- Four of these sit on the cross pin of an air gripper, two at each end, and let it roll along the tracks that close the jaws.
- Pin: hardened, 6 mm.
- Tracks: 10.1 wide and hardened. The inner roller of each pair runs in a jaw's slot, 4 thick; the outer one in a groove of the side plate.
- Space along the pin for each pair: 8.6, between the push rod's flat and the floor of the groove.
- Force: up to 1170 N on one roller.
- Motion: 15 mm strokes at up to 100 mm/s, greased. The two rollers of a pair may turn in opposite directions.
- 1200 a year.

Rolling contact under 1170 N on a piece this small needs a fully hard steel. The roller is 100Cr6, turned, hardened to 60 HRC and ground.

It is 10.0 outside, which leaves 0.1 in the track: it touches one flank at a time and so can roll. The bore is 6.03, free on the pin with room for grease. The wall between them is 2 mm.

Two rollers share 8.6 of pin, so each is 4 wide and the pair has 0.6 of end play. They are separate pieces because neighbours may turn opposite ways. The width also matches the jaw's 4 mm slot.

Between its chamfers the bore bears on 3.4 of the pin. The pressure there is 1170 / (6 × 3.4) = 57 MPa, light enough for a greased plain bore at this speed. The edges have 0.3 chamfers, so they don't dig into the track, and 3.4 of the width still bears.

The part in CadQuery (millimetres):

```python
"""Cam roller."""

import cadquery as cq

PIN_D = 6
ROLLER = (PIN_D + 0.03, 10, 4)

result = (
    cq.Workplane("XY")
    .circle(ROLLER[1] / 2)
    .circle(ROLLER[0] / 2)
    .extrude(ROLLER[2])
    .faces("|Z")
    .edges()
    .chamfer(0.3)
)
```
